The foot joins a table-mounted robot arm to its table and takes in the supply cable. Heights are from the table, angles from the cable side.
- Table: four M8 bolts on 148 mm at 45°, 135°, 225° and 315°; two 6 mm dowels on the same circle at 90° and 270°.
- Arm: a flange 113.85 mm across and 6 mm thick seats at 41 mm. Ten M4 screws on 102 mm, every 30° except 0° and 180°, reach 7.2 mm below it. Its O-ring is 88 × 1 mm. An M2.5 locating screw enters radially at 0°, 43.7 mm up. A sealing ring, 114.3 mm inside, runs on the foot's rim at 46 mm.
- Cable socket: 32 mm square flange, 21.6 mm body, four M3 screws on a 25 mm square, centre 20 mm up.
- Below: a 111.2 × 2 mm cover, O-ring 94 × 1.5 mm, six M3 screws on 104 mm with 3 mm heads.
- Plugs inside are reached from below through at least 80 mm.
- Load: 210 N m tilting, 207 N m twisting.
- Stay within a 200 mm circle. IP54. 2,000 a year.

The shape is a thick flange, a narrower neck and a block on one side. At 2,000 a year I forge it in 6061-T6 and machine only the faces that mate, which saves milling the neck out of a solid billet.

The flange is 20 mm thick. Even if one bolt took the whole tilting moment across the circle, it would see 210 / 0.148 = 1.4 kN. Spot faces of 18 mm give the bolts' washers a true seat on the forged surface.

The neck's bore widens from 84.7 mm at the arm's seat to 88.4 mm at the cover's seat with 3° of draft, so a hand reaches the plugs, and a flat land remains inside the arm's O-ring. The socket for the arm is 114 mm across and 5 mm deep, with an unbroken rim for the sealing ring.

The cable block ends 88 mm from the axis, just past the flange's edge, so the square connector clears it. Below, a 5.5 mm recess takes cover and screw heads with 0.5 mm left above the table.

The model, in CadQuery:

```python
"""Foot."""

import math
import cadquery as cq

SHOULDER_HEIGHT = 122
PITCH = {2: 0.4, 2.5: 0.45, 3: 0.5, 4: 0.7, 5: 0.8, 6: 1, 8: 1.25}
CLEARANCE = {2: 2.2, 2.5: 2.9, 3: 3.4, 4: 4.5, 5: 5.5, 6: 6.6, 8: 9}
RUN_OUT = 2  # pitches drilled past a blind thread
LEAD_IN = 0.5
CAST_STOCK = 1.5  # on the machined faces of the forging

# The large joint module
PORT_D = 118
BLEND = 2.5  # between port and barrel
FACE = -81  # z of the output face
SPIGOT = 114  # diameter of output flange and housing nose
LIP = 5  # depth of a port's socket
PLATE = 6  # thickness of a keyhole flange
SCREW = 4  # thread of coupling, reducer, output and support screws
COUPLING_PCD = 102
WASHER = 0.8  # thickness of the captive washer under a coupling screw
COUPLING_LENGTH = 14  # of the coupling screws

COUPLING_ANGLES = [a for a in range(0, 360, 30) if a % 180]
LOCATOR_HOLE = 2.6
LOCATOR_UNDER = 2.3  # from the lip's edge
CORD, CORD_GROOVE = 1.5, (2, 1.15)
FOOT_D, FOOT_FLANGE, FOOT_BORE, FOOT_DRAFT = 172, 20, 84, 3
FOOT_TOP = SHOULDER_HEIGHT + FACE
FOOT_PCD, FOOT_BOLT, FOOT_SPOT, FOOT_DOWEL = 148, 8, 18, 6
FOOT_BREAK = 0.4  # on the cut edges round the sole and the inlet's seat
SOLE_RECESS = 112
SOLE_DEPTH = 5.5
SOLE_RING, SOLE_PCD, SOLE_SCREW, SOLE_SCREWS, SOLE_THREAD = 94, 104, 3, 6, 7
BLOCK_WIDTH, BLOCK_HEIGHT, BLOCK_FACE, BLOCK_ROUND = 38, 38, 88, 1.2
BLOCK_ROOT = BLOCK_WIDTH + 4  # at the dies' parting
INLET_Z = 20
INLET_HOLE = 22
INLET_SCREWS = 25
INLET_DEPTH = 7


def tan(angle):
    return math.tan(math.radians(angle))


def polar(radius, angle):
    return radius * math.cos(math.radians(angle)), radius * math.sin(math.radians(angle))


def circle_of(pcd, count, start=0):
    return [polar(pcd / 2, start + 360 * k / count) for k in range(count)]


def turned(corners):
    """A solid of revolution about z, from its section's corners as (diameter, z)."""
    points = [(d / 2, z) for d, z in corners]
    return cq.Workplane("XZ").polyline(points).close().revolve(360, (0, 0, 0), (0, 1, 0))


def ring(bore, outside, start, end):
    return [(bore, start), (outside, start), (outside, end), (bore, end)]


def discs(points, d, height, depth, plane="XY"):
    return cq.Workplane(plane).workplane(offset=height).pushPoints(points).circle(d / 2).extrude(depth)


def tapped(points, thread, height, depth, plane="XY"):
    """Blind threads with the tap drill's run-out; a negative depth goes against the plane's normal."""
    drilled = depth + math.copysign(RUN_OUT * PITCH[thread], depth)
    return discs(points, thread, height, depth, plane).union(
        discs(points, thread - PITCH[thread], height, drilled, plane))


def face_groove(o_ring, height, cord=CORD, groove=CORD_GROOVE):
    width, depth = groove
    return turned(ring(o_ring + cord - width, o_ring + cord + width, height, height + depth))


COUPLING_HOLES = [polar(COUPLING_PCD / 2, a) for a in COUPLING_ANGLES]
COUPLING_DEPTH = COUPLING_LENGTH - PLATE - WASHER + 1.5 * PITCH[SCREW]
LOCATOR_AT = LIP - LOCATOR_UNDER
FOOT_BOLTS = circle_of(FOOT_PCD, 4, 45)
FOOT_DOWELS = circle_of(FOOT_PCD, 2, 90)
SOLE_HOLES = circle_of(SOLE_PCD, SOLE_SCREWS, 30)
INLET_HOLES = [(y * INLET_SCREWS / 2, INLET_Z + z * INLET_SCREWS / 2) for y in (-1, 1) for z in (-1, 1)]

# Forging
slope, low, top = 2 * tan(FOOT_DRAFT), -CAST_STOCK, FOOT_TOP + LIP + CAST_STOCK
forging = (
    turned([(0, low), (FOOT_D, low), (FOOT_D - (FOOT_FLANGE - low) * slope, FOOT_FLANGE),
            (PORT_D + (top - FOOT_FLANGE) * slope, FOOT_FLANGE), (PORT_D, top), (0, top)])
    .edges("%CIRCLE").filter(lambda e: abs(e.Center().z - FOOT_FLANGE) < 0.01).fillet(2)
)
root, crest = BLOCK_ROOT / 2, (BLOCK_ROOT - (BLOCK_HEIGHT - low) * slope) / 2
block = (
    cq.Workplane("YZ")
    .polyline([(-root, low), (root, low), (crest, BLOCK_HEIGHT), (-crest, BLOCK_HEIGHT)]).close()
    .extrude(BLOCK_FACE)
    .edges("|X and >Z").fillet(BLOCK_ROUND)
)
bore = turned([(0, low), (FOOT_BORE + (top - low) * slope, low), (FOOT_BORE, top), (0, top)])

# Machined faces, with the edges round the sole and the inlet's seat broken
foot = (
    forging.union(block)
    .intersect(cq.Workplane("XY").rect(2 * FOOT_D, 2 * FOOT_D).extrude(FOOT_TOP + LIP))
    .edges("<Z or >X").chamfer(FOOT_BREAK)
    .cut(bore)
)

# Socket for the joint: recess, threads and the locating screw's hole
foot = (
    foot
    .cut(turned([(0, FOOT_TOP), (SPIGOT, FOOT_TOP), (SPIGOT, FOOT_TOP + LIP - LEAD_IN),
                 (SPIGOT + 2 * LEAD_IN, FOOT_TOP + LIP), (0, FOOT_TOP + LIP)]))
    .cut(tapped(COUPLING_HOLES, SCREW, FOOT_TOP, -COUPLING_DEPTH))
    .cut(discs([(0, FOOT_TOP + LOCATOR_AT)], LOCATOR_HOLE, 0, PORT_D / 2 + BLEND, "YZ"))
)

# Flange, inlet and sole
foot = (
    foot
    .cut(discs(FOOT_BOLTS, CLEARANCE[FOOT_BOLT], 0, FOOT_FLANGE))
    .cut(discs(FOOT_BOLTS, FOOT_SPOT, FOOT_FLANGE, -1))
    .cut(discs(FOOT_DOWELS, FOOT_DOWEL, 0, FOOT_FLANGE))
    .cut(discs([(0, INLET_Z)], INLET_HOLE, 0, BLOCK_FACE, "YZ"))
    .cut(tapped(INLET_HOLES, 3, BLOCK_FACE, -INLET_DEPTH, "YZ"))
    .cut(discs([(0, 0)], SOLE_RECESS, 0, SOLE_DEPTH))
    .cut(face_groove(SOLE_RING, SOLE_DEPTH))
    .cut(tapped(SOLE_HOLES, SOLE_SCREW, SOLE_DEPTH, SOLE_THREAD))
)

result = foot
```
